This block holds a tool spindle square to a lathe turret's drive. The datum is the centre of the mounting face; "out" is away from the turret.

- Turret: 55 mm pilot bore, 32 deep, then room for a 47 mm neck to 59 deep; M10 threads on 102 x 66 mm; hole for the block's 10 mm pin 32.5 rearward, 24 up; coolant 38 toward the tool, 7.5 down.
- Input shaft, on the pilot's axis: 52 mm bearing, shoulder 65.75 out; 37 mm bearing, shoulder 31 inside the turret; 38 x 7 mm shaft seal at the neck's end. Its 57 mm pinion enters from the outer end.
- Spindle axis 116 out: 72 mm bearing, shoulder 31.5 from the input axis; M74 x 1 cap in front, 60 mm cover register behind, with M5 screws on 51 x 51 mm; faces 54.5 each way.
- End cover seat 151 out: 60.2 mm disc with four 13 mm ears, M6 screws on 49.5 x 49.5 mm.
- Nozzle ball 12 mm, on the tool side, 61 out, 11 down; its M6 lock screw 53 out, 5.5 down.

Loads: 3 kN at the tool, 44 Nm, coolant at 80 bar. Height at most 95 mm. 400 a year.

Both axes need bearing seats that stay true under 3 kN, so I want one solid block. At 400 a year a casting pattern would hardly pay. It is milled and turned from pre-toughened 34CrNiMo6 bar, with the seats ground and the outside blackened.

The block is 85 mm high, which leaves (85 - 74.2) / 2 = 5.4 mm above and below the cap's bore. Toward the outer end only 156.5 - 116 - 37.1 = 3.4 mm stays, and the corner chamfer thins that to 0.6 mm at the bore's mouth; the cap's thread starts behind the chamfer. A 58 mm bore from the outer end lets the 57 mm pinion in. Inside the 55 mm pilot I open a 46 mm cavity and keep 4.5 mm of wall.

The flange is 118 mm wide and 19 thick. Scooped reliefs with 20° ramps give the M10 screws and their key a way in.

Coolant needs only straight drills: a 7 mm hole 62 deep from the mounting face meets one 17.5 deep from the side, which ends in the ball's seat. A second, plugged inlet takes a hose.

CAD program (CadQuery, mm):

```python
"""Housing."""

from math import acos, cos, dist, pi, radians, sin, sqrt, tan
import cadquery as cq

HEIGHT, WIDTH, LENGTH, REACH = 85, 109, 156.5, 116  # REACH: mounting face to spindle axis
SIDE, TOP, END = WIDTH / 2, HEIGHT / 2, LENGTH - REACH
FLANGE_W, FLANGE_T, FLANGE_R, FLANGE_C = 118, 19, 3, 2.5
BACK_BEVEL, BACK_ANGLE, END_BEVEL, CORNER_C = 5, 15, 7.5, 2.5
RELIEF_X, RELIEF_Z, RELIEF_KNEE, RELIEF_ANGLE, RELIEF_R, KNEE_R = 41.5, 19.5, 40, 20, 4.5, 12
PILOT_D, PILOT_L, NECK_D, SHANK_L = 55, 32, 47, 59  # BMT 55 pilot
BOLT_PITCH, BOLT_HOLE = (102, 66), 11
PIN_AT = (32.5, 24)
PIN_D = 10
PIN_DEEP = 17
PIN_SCREW_Y = -12
INLET_AT, INLET_D, INLET_SEAT = (-38, -7.5), 7, (11, 1.15)  # coolant inlet
PORT_AT = (-12.5, -4)  # plugged side inlet for a coolant hose
PORT_DEEP, FEED_D, FEED_DEEP, BALL_GLAND = 22, 7, 17.5, (11, 5)  # cross drillings, and the O-ring's seat under the ball
BALL_AT = (-61, -11)
BALL_D = 12
LOCK_AT = (-53, -5.5)
DOT_D = 4.5
DOT_DEEP = 0.8
DOT_R = 43.5
DOT_ANGLE = 46.5
LEAD_R = 0.3
LEAD_L = 0.9
FRONT_BEARING = (50, 72, 15, 15, 12)
PINION_BEARING, TANG_BEARING = (25, 52, 16.25, 15, 13), (20, 37, 9)
TANG_SEAL = (18, 38, 7)
PINION_SHIM = (42, 52, 1)
SPACER = (63, 71.9, 1)  # ring behind the front bearing's outer ring, ground to set the spindle's place along its axis
PINION_BACK = 33
FRONT_SEAT = -31.5
GEAR_BORE = 60
INPUT_BORE = 58
COLLAR = FRONT_SEAT - SPACER[2] - FRONT_BEARING[2]
CAP_THREAD = 74
CAP_GLAND = (74.2, 2.7)
REAR_PITCH = 51
COVER_D = 60.2
COVER_PLAY = 0.15
COVER_SEAT = 35
EAR_PITCH = 49.5
EAR_D = 13
EAR_BLEND = 2.5
PINION_SEAT = PINION_BACK + PINION_BEARING[2] + PINION_SHIM[2]
TANG_SEAT, SHANK_END = REACH + 31, REACH + SHANK_L
CAVITY_D, CAVITY_END, THROAT_D, SEAL_FLOOR = 46, REACH + 22, 32, SHANK_END - TANG_SEAL[2] - 0.5


def chamfered(*points):
    """A line of (r, z) corners; a third number chamfers that corner."""
    line = []
    for k, (r, z, *c) in enumerate(points):
        if not c:
            line.append((r, z))
        for other in (points[k - 1], points[(k + 1) % len(points)]) if c else ():
            share = c[0] / dist((r, z), other[:2])
            line.append((r + (other[0] - r) * share, z + (other[1] - z) * share))
    return line


def lead_in(d, at, way=1):
    """The mouth of a bore that runs this way from it, z rising."""
    return [(d / 2 + LEAD_R, at), (d / 2, at + way * LEAD_L)][::way]


SHANK = chamfered((PILOT_D / 2, 0), (PILOT_D / 2, PILOT_L, 0.5), (NECK_D / 2, PILOT_L), (NECK_D / 2, SHANK_L, 0.5), (TANG_SEAL[1] / 2, SHANK_L))
GEAR_ROOM = [(COVER_D / 2 + 0.1, -END), (COVER_D / 2 + 0.1, 2.1 - COVER_SEAT), (INPUT_BORE / 2, 2.1 - COVER_SEAT), (INPUT_BORE / 2, PINION_BACK), *lead_in(PINION_BEARING[1], PINION_BACK),
             (PINION_BEARING[1] / 2, PINION_SEAT), (CAVITY_D / 2, PINION_SEAT)]
TANG_ROOM = [(THROAT_D / 2, TANG_SEAT), (TANG_BEARING[1] / 2, TANG_SEAT), *lead_in(TANG_BEARING[1], SEAL_FLOOR, -1), (TANG_SEAL[1] / 2, SEAL_FLOOR), *lead_in(TANG_SEAL[1], SHANK_END, -1)]
SPINDLE_ROOM = chamfered(*lead_in(CAP_GLAND[0], -SIDE), (CAP_GLAND[0] / 2, CAP_GLAND[1] - SIDE), (CAP_THREAD / 2, CAP_GLAND[1] - SIDE), (CAP_THREAD / 2, COLLAR), *lead_in(FRONT_BEARING[1], COLLAR),
                         (FRONT_BEARING[1] / 2, FRONT_SEAT), (GEAR_BORE / 2, FRONT_SEAT, 1.5), *lead_in(GEAR_BORE, SIDE, -1))
LOCK_SINK = 8.4
SPINDLE_AXIS = cq.Location((0, -REACH, 0), (0, 90, 0))
INPUT_AXIS = cq.Location((0, -REACH, 0), (-90, 0, 0))
END_AXIS = cq.Location((0, -REACH, 0), (90, 0, 0))
DOT_AT = (-REACH - DOT_R * cos(radians(DOT_ANGLE)), DOT_R * sin(radians(DOT_ANGLE)))


def corners(w, h, x=0):
    return [(x + a * w / 2, b * h / 2) for a in (-1, 1) for b in (-1, 1)]


def on_back(x, z):
    return cq.Location((x, 0, z), (-90, 0, 0))


def on_side(y, z, x=-SIDE):
    return cq.Location((x, y, z), (0, -90, 0))


def turned(*points):
    """A closed (r, z) profile, revolved about z."""
    return cq.Workplane("XZ").polyline(points).close().revolve(360, (0, 0, 0), (0, 1, 0)).val()


def bored(*wall):
    """The room inside a turned wall."""
    return turned((0, wall[0][1]), *wall, (0, wall[-1][1]))


def tapped(d, core, thread, depth):
    """A blind tapped hole below z = 0, with the drill's point."""
    return turned((0, 0), (0, -depth - core / 2 * tan(radians(20))), (core / 2, -depth), (core / 2, -thread), (d / 2, -thread), (d / 2, 0))


def drilled(d, depth):
    return turned((0, 0), (0, -depth - d / 2 * tan(radians(20))), (d / 2, -depth), (d / 2, 0))


EAR_TAP, REAR_TAP, LOCK_TAP = (6, 5, 9, 11), (5, 4.2, 9.5, 11.5), (6, 5, 8.6, 10.2)
PORT_TAP = (8, 7, 11.5, PORT_DEEP)


def polar(r, angle):
    return r * cos(angle), r * sin(angle)


def cover_outline(play=0):
    """A disc with four ears, blended into it."""
    disc, ear, blend = COVER_D / 2 + play, EAR_D / 2 + play, EAR_BLEND - play
    reach = EAR_PITCH / sqrt(2)
    # angle between an ear's centre and its blends' centres
    swing = acos(((disc + blend) ** 2 + reach**2 - (ear + blend) ** 2) / (2 * (disc + blend) * reach))
    share = ear / (ear + blend)

    def ear_end(middle, angle):
        (ex, ey), (bx, by) = polar(reach, middle), polar(disc + blend, angle)
        return ex + (bx - ex) * share, ey + (by - ey) * share

    outline = cq.Workplane("XY").moveTo(*polar(disc, swing - pi / 4))
    for k in range(4):
        middle = pi / 4 + k * pi / 2
        outline = (
            outline.threePointArc(polar(disc, middle - pi / 4), polar(disc, middle - swing))
            .tangentArcPoint(ear_end(middle, middle - swing), relative=False)
            .threePointArc(polar(reach + ear, middle), ear_end(middle, middle + swing))
            .tangentArcPoint(polar(disc, middle + swing), relative=False)
        )
    return outline.close()


def relief():
    """Room for the mounting screws and their key."""
    run_out = RELIEF_KNEE + (TOP + 3 - RELIEF_Z) / tan(radians(RELIEF_ANGLE))
    middle = RELIEF_X + FLANGE_T / 2
    return (
        cq.Workplane("YZ", origin=(RELIEF_X, 0, 0))
        .polyline([(-FLANGE_T, TOP + 3), (-run_out, TOP + 3), (-RELIEF_KNEE, RELIEF_Z), (-FLANGE_T, RELIEF_Z)])
        .close()
        .extrude(FLANGE_T)
        .edges(cq.selectors.NearestToPointSelector((middle, -FLANGE_T, RELIEF_Z)))
        .fillet(RELIEF_R)
        .edges(cq.selectors.NearestToPointSelector((middle, -RELIEF_KNEE, RELIEF_Z)))
        .fillet(KNEE_R)
        .mirror("XY", union=True)
        .mirror("YZ", union=True)
    )


# bevels at both ends
BEVELS = [(0, TOP - BACK_BEVEL * tan(radians(BACK_ANGLE))), (-BACK_BEVEL, TOP), (END_BEVEL - LENGTH, TOP), (-LENGTH, TOP - END_BEVEL)]
bevelled = cq.Workplane("YZ").polyline(BEVELS + [(y, -z) for y, z in reversed(BEVELS)]).close().extrude(FLANGE_W, both=True)
flange = cq.Workplane("XZ").rect(FLANGE_W, HEIGHT).extrude(LENGTH).edges("|Y").chamfer(FLANGE_C)
shank = cq.Workplane("XY").polyline([(0, 0), *SHANK, (0, SHANK_L)]).close().revolve(360, (0, 0, 0), (0, 1, 0))

housing = (
    cq.Workplane("XY")
    .box(WIDTH, LENGTH, HEIGHT)
    .translate((0, -LENGTH / 2, 0))
    .edges("|Z and <Y")
    .chamfer(CORNER_C)
    .union(cq.Workplane("XY").box(FLANGE_W, FLANGE_T, HEIGHT).translate((0, -FLANGE_T / 2, 0)))
    .edges("|Z")
    .filter(lambda e: abs(e.Center().y + FLANGE_T) < 0.01 and abs(e.Center().x) < SIDE + 0.01)
    .fillet(FLANGE_R)
    .intersect(bevelled)
    .intersect(flange)
    .cut(relief())
    .union(shank)
    .cut(bored(*GEAR_ROOM, (CAVITY_D / 2, CAVITY_END), (THROAT_D / 2, CAVITY_END), *TANG_ROOM).moved(INPUT_AXIS))
    .cut(bored(*SPINDLE_ROOM).moved(SPINDLE_AXIS))
    .cut(cover_outline(COVER_PLAY).extrude(END - COVER_SEAT).val().moved(END_AXIS * cq.Location((0, 0, COVER_SEAT))))
)

for x, y in corners(EAR_PITCH, EAR_PITCH):
    housing = housing.cut(tapped(*EAR_TAP).moved(END_AXIS * cq.Location((x, y, COVER_SEAT))))
for x, y in corners(REAR_PITCH, REAR_PITCH):
    housing = housing.cut(tapped(*REAR_TAP).moved(SPINDLE_AXIS * cq.Location((x, y, SIDE))))

housing = (
    housing.cut(cq.Workplane("XZ").pushPoints(corners(*BOLT_PITCH)).circle(BOLT_HOLE / 2).extrude(FLANGE_T + 1))
    .cut(cq.Workplane("XZ").center(*PIN_AT).circle(PIN_D / 2).extrude(PIN_DEEP))
    .cut(cq.Workplane("XY", origin=(PIN_AT[0], PIN_SCREW_Y, TOP)).circle(3).extrude(PIN_AT[1] - TOP))
    # coolant way
    .cut(drilled(INLET_D, 1 - BALL_AT[0]).moved(on_back(*INLET_AT)))
    .cut(cq.Workplane("XZ").center(*INLET_AT).circle(INLET_SEAT[0] / 2).extrude(INLET_SEAT[1]))
    .cut(tapped(*PORT_TAP).moved(on_side(*PORT_AT, -FLANGE_W / 2)))
    .cut(drilled(FEED_D, FEED_DEEP).moved(on_side(*BALL_AT)))
    .cut(cq.Workplane("YZ", origin=(-SIDE, *BALL_AT)).circle(BALL_GLAND[0] / 2).extrude(BALL_GLAND[1]))
    .cut(cq.Workplane("YZ", origin=(-SIDE, *BALL_AT)).sphere(BALL_D / 2))
    .cut(cq.Solid.makeCone(BALL_D / 2 + 1, BALL_D / 2 - 1, 2, cq.Vector(-SIDE, *BALL_AT), cq.Vector(1, 0, 0)))
    .cut(tapped(*LOCK_TAP).moved(on_side(*LOCK_AT)))
    .cut(cq.Solid.makeCone(LOCK_SINK / 2, LOCK_SINK / 2 - 2, 2, cq.Vector(-SIDE, *LOCK_AT), cq.Vector(1, 0, 0)))
    .cut(cq.Workplane("YZ", origin=(-SIDE, *DOT_AT)).circle(DOT_D / 2).extrude(DOT_DEEP))
)

result = housing
```
